This is a SCARA forearm's load-bearing body, 3,000 a year; (x,y) run from the elbow axis, heights from the table. From below come the elbow reducer (90 across, seat 257, twelve M3 on 84), an M8 stop post at (125,0), seated at 230, a nose cover (M3 at (375,±34.5),(340.5,0)) and users' accessories. From above come its motor (face 267, pilot 50, four M5 on 70), a spline nut at (375,0) (pilot 56, seat 236, six M4 on 64), two motor plates at 305 (M4 at x 82.5±22 and 171±22, y±51), a nut plate at 305 (M5 at (417,0),(335,±43), 4 mm dowels at (352,±42)), an idler plate at 285.5 (M4 at (282.3,±48),(236.3,±53)), M4 tensioner feet at 293.5 ((127.5,±51),(216,±51)) and 273.5 (320.3,0), a panel bracket at 274 (M4 at (-50,±13)) and a cover at 298 (M4 at (14,±54),(313,±50.5)). A belt circles the nut at radius 36.1 above 254. Loads: 73 N m at the elbow, 350 N at the nut plate.

Nearly everything drops in from above, at several heights, so I make an open tray with a post under each plate. A gravity die in A356 gives posts, walls and floor in one piece. From solid it would start as a 14 kg block.

Walls and floor are 4 mm. An open tray is weak in twist, so diagonal ribs 4 mm thick cross the floor between the elbow and the idler. The tall posts are only about 9 mm across, and ribs tie each to the nearest wall.

The elbow pocket is bored from below and leaves a 10 mm deck between reducer and motor. The nut's bore and the dowel holes at 305 must be true to each other, because the second nut has to stand on the same axis. So the bore is finished from above, in one clamping with its seat and the dowel holes. The front post is milled back to radius 37.5, which clears the belt by 1.4 mm.

Underneath are four pads with M4 threads for the user's accessories.

The model, in CadQuery:

```python
"""Outer arm frame."""

import math
from itertools import accumulate
import cadquery as cq

OUTER_ARM = 375
CLEAR = {3: 3.4, 4: 4.5, 5: 5.5, 6: 6.6, 8: 9}
PITCH = {3: 0.5, 4: 0.7, 5: 0.8, 6: 1, 8: 1.25}
TAP_DRILL = {3: 2.5, 4: 3.3, 5: 4.2, 6: 5, 8: 6.8}
STOCK = 1
DRAFT = 1.2
LEAD_IN = 0.5
EDGE_BREAK = 0.3  # on the castings' milled edges that a hand meets
PIN_D = 4  # ISO 2338 dowels, pressed into one piece and a slip fit in the other
MARK_D, MARK_H = 3, 3  # the elbow's zero mark
FRAME_MARK = 50.5
REDUCER_H = 34
RING_SCREWS = 12
J2_GEAR = dict(d=90, ring_pcd=84, screw=3)
SMALL_MOTOR = dict(pilot=50, pcd=70, screw=5)
BUFFER_D = 18
ELBOW_SEAT = 223
SEAM = 298
OUTLINE = [(-63, 30), (-35, 48.5), (0, 60), (45, 66.5), (110, 68), (190, 67), (260, 63.5), (320, 57.5), (375, 48), (405, 36), (422, 19), (428, 0)]
NOSE_STATION = 8
FRAME_CREASE_Z = [248, 248, 248, 251, 255, 262, 268, 276, 283, 286, 287, 288]
FRAME_CREASE_IN = [2, 2, 2, 2, 2, 1.5, 1.5, 1, 0.7, 0.5, 0.5, 0.5]
FRAME_LEAN_Z, FRAME_LEAN_IN = 220, [12, 12, 12, 13, 14, 14, 13, 11, 7, 6, 6, 6]
FRAME_BOTTOM, FRAME_BELLY = 229, [(55, 229), (150, 232.5), (230, 237.5), (310, 244), (375, 250.5), (440, 258)]
FRAME_WALL, FRAME_RIB = 4, 4
FRAME_BRACES = [(256, [((38, 24), (70, 70)), ((55, 70), (125, 0))]), (264, [((125, 0), (195, 70)), ((125, 70), (195, 0)), ((195, 0), (250, 70))])]  # height and left half of the diagonal ribs against twist
NOSE_BOTTOM, NOSE_R, NOSE_ROOT, NOSE_ROOT_RADII, NOSE_ROOT_BACK = 226, 40, 258, (50, 43), 5
PADS, PAD_Y, PAD_LENGTH, PAD_WIDTH, PAD_PITCH = [(194, 232.5), (270, 237.5)], 40, 36, 12, 20  # x and height of each pair
STOP_POST_X = 125
STOP_POST_D = BUFFER_D
STOP_POST_SEAT = 230
STOP_BOSS_TOP = 254
COVER_SCREWS = [(x, s * y) for x, y in ((14, 54), (313, 50.5)) for s in (1, -1)]
COVER_SCREW_SEAT, COVER_SCREW_BORE, SCALLOP_W, SCALLOP_TOPS = SEAM - 5, 7.5, 9.5, (247, 274)
J2_FLANGE = ELBOW_SEAT + REDUCER_H
J2_MOTOR_FACE = J2_FLANGE + 10
J2_PAD_D, BRACKET_SEAT, BRACKET_SCREWS = 90, 274, [(-50, 13), (-50, -13)]
SPLINE_COVER_SCREWS = [(0, 34.5), (0, -34.5), (-34.5, 0)]
NUT_PILOT_D = 56
NUT_FLANGE_D = 72
NUT_PCD = 64
NUT_CLOCK = 15
SPLINE_SEAT = 236
SPLINE_NUT_TOP = 259
BELT_PITCH = 5
MODULE = BELT_PITCH / math.pi
LIFT_TEETH, FIRST_TEETH, SECOND_TEETH = (36, 40), (18, 60), (18, 44)
LIFT_BELT, FIRST_BELT, SECOND_BELT = 775, 375, 400
FIRST_Z = 273
SECOND_Z = 254
IDLER_POST_TOP, IDLER_PLATE_T = 285.5, 4  # the idler's plate lies under the J3 belt, which lifts off over the idler


def centres(teeth, length):
    """Centre distance of two pulleys under a belt of that length."""
    free = length - BELT_PITCH * sum(teeth) / 2
    return round((free + math.sqrt(free ** 2 - 2 * (MODULE * (teeth[1] - teeth[0])) ** 2)) / 4, 1)


J3_MOTOR_X = OUTER_ARM - centres(LIFT_TEETH, LIFT_BELT)
IDLER_X = OUTER_ARM - centres(SECOND_TEETH, SECOND_BELT)
J4_MOTOR_X = IDLER_X - centres(FIRST_TEETH, FIRST_BELT)
POST_TOP = 305
POST_D = 9
PLATE_T = 5
MOTOR_PLATE, IDLER_PLATE = (64, 114), [(-27, 58), (-9, 58), (37, 53), (37, 30), (53, 8)]
MOTOR_SLOTS = [(x, y) for x in (22, -22) for y in (51, -51)]
IDLER_SLOTS = [(x, s * y) for x, y in ((28, 48), (-18, 53)) for s in (1, -1)]
MOTOR_POSTS, IDLER_POSTS = [(c + x, y) for c in (J3_MOTOR_X, J4_MOTOR_X) for x, y in MOTOR_SLOTS], [(IDLER_X + x, y) for x, y in IDLER_SLOTS]
NUT_POSTS, NUT_PINS, NUT_PIN_LENGTH = [(42, 0), (-40, 43), (-40, -43)], [(-23, 42), (-23, -42)], 16
BELT_ROOM_D, BELT_ROOM_FLOOR = 75, SECOND_Z - 1  # the front post is milled back, clear of the second J4 belt
JACK_FOOT = 13
JACK_Y = 51
JACK_RISE = 14
MOTOR_JACK_SEAT, IDLER_JACK_SEAT, IDLER_JACK_D = POST_TOP + PLATE_T / 2 - JACK_RISE, IDLER_POST_TOP + IDLER_PLATE_T / 2 - JACK_RISE, 14
MOTOR_JACKS = [(x + MOTOR_PLATE[0] / 2 + JACK_FOOT, y) for x in (J3_MOTOR_X, J4_MOTOR_X) for y in (JACK_Y, -JACK_Y)]  # one on each side of the belt
IDLER_JACKS = [(IDLER_X + IDLER_PLATE[-1][0] + JACK_FOOT, 0)]  # on the belt's line


def lean(height, angle=DRAFT):
    return height * math.tan(math.radians(angle))


def circle_of(pcd, count, start=0, at=(0, 0)):
    turns = [math.radians(start + 360 * k / count) for k in range(count)]
    return [(at[0] + pcd / 2 * math.cos(a), at[1] + pcd / 2 * math.sin(a)) for a in turns]


def shifted(spots, by):
    return [(x + by[0], y + by[1]) for x, y in spots]


def turned(profile, spots):
    """Revolves a list of (radius, z) about the upright through each spot."""
    solid = cq.Workplane("XZ").polyline(profile).close().revolve(360, (0, 0), (0, 1)).val()
    return cq.Workplane("XY").pushPoints(spots).eachpoint(lambda loc: solid.moved(loc))


def rounds(spots, d, z0, z1):
    """Cylinders from z0 to z1."""
    return cq.Workplane("XY", origin=(0, 0, z0)).pushPoints(spots).circle(d / 2).extrude(z1 - z0)


def bosses(spots, d, tip, root, angle=DRAFT):
    """Drafted bosses or cored holes, d across at their tip."""
    return turned([(0, tip), (d / 2, tip), (d / 2 + lean(abs(tip - root), angle), root), (0, root)], spots)


def ribs(runs, thick, tip, root, angle=1):
    """Drafted ribs, each from one point to another, that thick at their tip."""
    grow, solids = 2 * lean(abs(tip - root), angle), []
    for a, b in runs:
        run = cq.Vector(*b) - cq.Vector(*a)
        place = cq.Plane(((a[0] + b[0]) / 2, (a[1] + b[1]) / 2, tip), run, (0, 0, 1))
        rib = (
            cq.Workplane(place)
            .rect(run.Length, thick)
            .workplane(offset=root - tip)
            .rect(run.Length + grow, thick + grow)
            .loft(ruled=True)
        )
        solids.append(rib.val())
    return cq.Workplane("XY").newObject(solids)


def to_wall(spots):
    """Runs from each boss out to the nearest wall."""
    return [((x, y), (x, math.copysign(72, y)) if y else (x + 12, 0)) for x, y in spots]


def lead_in(d, z, way, at=(0, 0), size=LEAD_IN):
    """Chamfers the mouth of a bore at height z; way is the side that it opens to."""
    return turned([(0, z), (d / 2 + size, z), (d / 2, z - way * size), (0, z - way * size)], [at])


def drilled(spots, d, depth, drill_d, drill_depth, z, way):
    """Blind holes from height z: the finished length, and the drilled hole with its point."""
    r = drill_d / 2
    profile = [(0, 0), (d / 2, 0), (d / 2, depth), (r, depth), (r, drill_depth), (0, drill_depth + lean(r, 20))]
    return turned([(x, z - way * down) for x, down in profile], spots)


def tapped(spots, size, depth, z, way=1):
    """Blind tapped holes; way is the side that they open to."""
    return drilled(spots, size, depth, TAP_DRILL[size], depth + math.ceil(2 * PITCH[size]), z, way)


def reamed(spots, d, depth, z, way=1):
    """Blind dowel holes; way is the side that they open to."""
    return drilled(spots, d, depth, d - 0.2, depth + 1, z, way)


def outer_ring(insets, heights, wall=0):
    """The outer arm's outline, drawn in and raised station by station."""
    flat = [cq.Vector(x, y) for x, y in OUTLINE] + [cq.Vector(x, -y) for x, y in OUTLINE[-2::-1]]
    knots = [0, *accumulate((b - a).Length for a, b in zip(flat, flat[1:]))]
    seam, points = cq.Edge.makeSpline(flat, parameters=knots), []
    for k, (inset, z) in enumerate(zip(insets, heights)):
        t = seam.tangentAt(knots[k], mode="parameter")
        inward = cq.Vector(1, (t.y - 1) / t.x) if k == 0 else cq.Vector(t.y, -t.x)
        points.append(flat[k] + inward * (inset + wall) + cq.Vector(0, 0, z))
    points += [cq.Vector(p.x, -p.y, p.z) for p in points[-2::-1]]
    curve, breaks = cq.Edge.makeSpline(points, parameters=knots), [knots[k] for k in (0, NOSE_STATION, -NOSE_STATION - 1, -1)]
    return cq.Wire.assembleEdges([*[curve.trim(a, b) for a, b in zip(breaks, breaks[1:])], cq.Edge.makeLine(points[-1], points[0])])


def level(value):
    return [value] * len(OUTLINE)


def frame_skin(wall):
    rings = [
        outer_ring(FRAME_LEAN_IN, level(FRAME_LEAN_Z), wall),
        outer_ring(FRAME_CREASE_IN, FRAME_CREASE_Z, wall),
        outer_ring(level(0), level(SEAM + bool(wall) * 8), wall),
    ]
    belly = [(x, z + wall) for x, z in FRAME_BELLY]
    below = (
        cq.Workplane("XZ")
        .spline(belly, tangents=[(1, 0), (1, 0.12)])
        .lineTo(belly[-1][0], 200)
        .lineTo(-80, 200)
        .lineTo(-80, FRAME_BOTTOM + wall)
        .close()
        .extrude(80, both=True)
        .solids()
    )
    tip = SPLINE_SEAT + STOCK if wall else NOSE_BOTTOM - STOCK
    share = (tip - NOSE_BOTTOM) / (NOSE_ROOT - NOSE_BOTTOM)
    tip_radii = [NOSE_R + (r - NOSE_R) * share - wall for r in NOSE_ROOT_RADII] if wall else (NOSE_R + 0.01, NOSE_R)
    nose = (
        cq.Workplane("XY", origin=(0, 0, tip))
        .moveTo(OUTER_ARM - NOSE_ROOT_BACK * share, 0)
        .ellipse(*tip_radii)
        .workplane(offset=NOSE_ROOT + wall - tip)
        .moveTo(OUTER_ARM - NOSE_ROOT_BACK, 0)
        .ellipse(*[r - wall for r in NOSE_ROOT_RADII])
        .loft()
    )
    return cq.Workplane(obj=cq.Solid.makeLoft(rings, True)).cut(below).union(nose)


def pad_holes(x):
    return [(x + dx, y) for dx in (PAD_PITCH / 2, -PAD_PITCH / 2) for y in (PAD_Y, -PAD_Y)]


def frame_casting():
    low = FRAME_LEAN_Z
    posts, pins = MOTOR_POSTS + shifted(NUT_POSTS, (OUTER_ARM, 0)), shifted(NUT_PINS, (OUTER_ARM, 0))

    fittings = (
        bosses([(0, 0)], J2_GEAR["d"] + 2 * FRAME_WALL, J2_FLANGE + FRAME_WALL, low)
        .union(bosses([(0, 0)], J2_PAD_D, J2_MOTOR_FACE + STOCK, J2_FLANGE, angle=3))
        .union(ribs([((0, 72), (0, -72))], 46, J2_FLANGE - 12, low))
        .union(bosses(BRACKET_SCREWS, POST_D, BRACKET_SEAT + STOCK, low, angle=1))
        .union(ribs([((x + 8, y), (x - 20, y)) for x, y in BRACKET_SCREWS], FRAME_RIB + 2, J2_FLANGE + 1, low))
        .union(bosses(posts + pins, POST_D + 0.6, SEAM - 1, low, angle=1))
        .union(ribs(to_wall(posts + pins), POST_D - 1, SEAM - 2, low))
    )
    for spots, top in ((MOTOR_JACKS, MOTOR_JACK_SEAT), (IDLER_POSTS, IDLER_POST_TOP)):
        fittings = fittings.union(bosses(spots, POST_D, top + STOCK, low, angle=1))
        fittings = fittings.union(ribs(to_wall(spots), FRAME_WALL + 1, top - 2, low))
    fittings = (
        fittings.union(bosses(IDLER_JACKS, IDLER_JACK_D, IDLER_JACK_SEAT + STOCK, low, angle=2))
        .union(ribs([((x - 36, 0), (x + 12, 0)) for x, y in IDLER_JACKS], FRAME_WALL + 1, FIRST_Z - 8, low))
        .union(bosses(COVER_SCREWS, SCALLOP_W + 4.5, SEAM, low))
        .union(ribs(to_wall(COVER_SCREWS), SCALLOP_W + 4, SEAM - 12, low, angle=DRAFT))
    )
    for x, z in PADS:
        fittings = fittings.union(ribs([((x - PAD_LENGTH / 2 + 3, y), (x + PAD_LENGTH / 2 - 3, y)) for y in (PAD_Y, -PAD_Y)], 8, z + 13, low))
    fittings = fittings.union(bosses([(STOP_POST_X, 0)], STOP_POST_D, STOP_BOSS_TOP, low, angle=2))
    for top, runs in FRAME_BRACES:
        fittings = fittings.union(ribs([[(x, side * y) for x, y in run] for run in runs for side in (1, -1)], FRAME_RIB, top, low))

    room = frame_skin(FRAME_WALL).cut(fittings)

    casting = frame_skin(0)
    for x, z in PADS:
        casting = casting.union(
            cq.Workplane("XY", origin=(0, 0, z - STOCK))
            .pushPoints([(x, PAD_Y), (x, -PAD_Y)])
            .slot2D(PAD_LENGTH, PAD_WIDTH)
            .extrude(6, taper=-5)
        )
    casting = (
        casting.union(bosses([(STOP_POST_X, 0)], STOP_POST_D + 1, STOP_POST_SEAT - STOCK, STOP_POST_SEAT + 4, angle=5))
        .cut(bosses([(0, 0)], J2_GEAR["d"] - 2 * STOCK - 1.6, J2_FLANGE - STOCK, low, 1.5))
        .cut(bosses([(0, 0)], SMALL_MOTOR["pilot"] - 2 * STOCK - 0.6, J2_MOTOR_FACE + 2, J2_FLANGE - 2, 2))
    )
    for (x, y), top in zip(COVER_SCREWS, [z for z in SCALLOP_TOPS for _ in "ab"]):
        casting = casting.cut(
            cq.Workplane("XY", origin=(0, 0, top))
            .pushPoints([(x, y + math.copysign(10, y))])
            .slot2D(20 + SCALLOP_W, SCALLOP_W, 90)
            .extrude(low - top, taper=-DRAFT)
        )
    return (
        casting.cut(bosses(COVER_SCREWS, COVER_SCREW_BORE, COVER_SCREW_SEAT, low, 1.1))
        .cut(room)
        .union(bosses(posts + pins, POST_D, POST_TOP + STOCK, SEAM - 1.5, angle=2))
    )


elbow, nose, gear = [(0, 0)], [(OUTER_ARM, 0)], J2_GEAR
nut_posts, pins = shifted(NUT_POSTS, nose[0]), shifted(NUT_PINS, nose[0])

# milled and drilled from below, but the nut's bore is finished from above, with the dowel holes
from_below = (
    rounds(nose, 2 * NOSE_R + 6, NOSE_BOTTOM - 2, NOSE_BOTTOM)
    .union(rounds(elbow, gear["d"], FRAME_BOTTOM - 1, J2_FLANGE))
    .union(lead_in(gear["d"], FRAME_BOTTOM, -1))
    .union(rounds(elbow, SMALL_MOTOR["pilot"], J2_FLANGE, J2_MOTOR_FACE + 1))
    .union(rounds(circle_of(gear["ring_pcd"], RING_SCREWS), gear["screw"], J2_FLANGE, J2_MOTOR_FACE + 1))
    .union(rounds(nose, NUT_PILOT_D, NOSE_BOTTOM, SPLINE_SEAT + 2))
    .union(rounds(circle_of(NUT_PCD, 6, NUT_CLOCK, nose[0]), 4, NOSE_BOTTOM, SPLINE_SEAT + 1))
    .union(rounds(shifted(SPLINE_COVER_SCREWS, nose[0]), 3, NOSE_BOTTOM, SPLINE_SEAT + 1))
    .union(rounds(COVER_SCREWS, CLEAR[4], COVER_SCREW_SEAT - 1, SEAM + 1))
    .union(rounds([(STOP_POST_X, 0)], STOP_POST_D + 2, STOP_POST_SEAT - 2, STOP_POST_SEAT))
    .union(rounds([(0, FRAME_MARK)], MARK_D, FRAME_BOTTOM - 1, FRAME_BOTTOM + MARK_H))
    .union(tapped([(STOP_POST_X, 0)], 8, 14, STOP_POST_SEAT, -1))
)
for x, z in PADS:
    from_below = from_below.union(
        cq.Workplane("XY", origin=(0, 0, z - 2))
        .pushPoints([(x, PAD_Y), (x, -PAD_Y)])
        .rect(PAD_LENGTH + 2, PAD_WIDTH + 2)
        .extrude(2)
    )
    from_below = from_below.union(tapped(pad_holes(x), 4, 7, z, -1))

# milled and drilled from above
from_above = (
    rounds(elbow, J2_PAD_D + 1, J2_MOTOR_FACE, J2_MOTOR_FACE + 2)
    .union(rounds(circle_of(SMALL_MOTOR["pcd"], 4, 45), SMALL_MOTOR["screw"], J2_FLANGE - 0.5, J2_MOTOR_FACE))
    .union(tapped(BRACKET_SCREWS, 4, 8, BRACKET_SEAT))
    .union(rounds(BRACKET_SCREWS, POST_D + 1, BRACKET_SEAT, BRACKET_SEAT + 2))
    .union(rounds(nose, NUT_FLANGE_D + 1, SPLINE_SEAT, SPLINE_NUT_TOP))
    .union(lead_in(NUT_PILOT_D, SPLINE_SEAT, 1, nose[0]))
    .union(lead_in(SMALL_MOTOR["pilot"], J2_MOTOR_FACE, 1))
    .union(rounds(MOTOR_POSTS + nut_posts + pins, POST_D + 1, POST_TOP, POST_TOP + 2))
)
for spots, z, d in ((IDLER_POSTS, IDLER_POST_TOP, POST_D), (MOTOR_JACKS, MOTOR_JACK_SEAT, POST_D), (IDLER_JACKS, IDLER_JACK_SEAT, IDLER_JACK_D)):
    from_above = from_above.union(rounds(spots, d + 1, z, z + 2))
for spots, z in ((MOTOR_POSTS, POST_TOP), (IDLER_POSTS, IDLER_POST_TOP), (MOTOR_JACKS, MOTOR_JACK_SEAT), (IDLER_JACKS, IDLER_JACK_SEAT)):
    from_above = from_above.union(tapped(spots, 4, 10, z))
from_above = from_above.union(tapped(nut_posts, 5, 13, POST_TOP)).union(reamed(pins, PIN_D, NUT_PIN_LENGTH / 2, POST_TOP))

frame = (
    frame_casting()
    .cut(from_below)
    .cut(from_above)
    .cut(rounds(nose, BELT_ROOM_D, BELT_ROOM_FLOOR, POST_TOP + 2))
)

pads = frame.faces("|Z").filter(lambda face: any(abs(face.Center().z - z) < 0.001 for x, z in PADS))
stop_seat = frame.faces(cq.selectors.NearestToPointSelector((STOP_POST_X, 0, STOP_POST_SEAT))).val()
frame = frame.newObject(pads.edges().vals() + stop_seat.outerWire().Edges()).chamfer(EDGE_BREAK)
frame = frame.cut(lead_in(MARK_D, FRAME_BOTTOM, -1, (0, FRAME_MARK), EDGE_BREAK))

result = frame
```
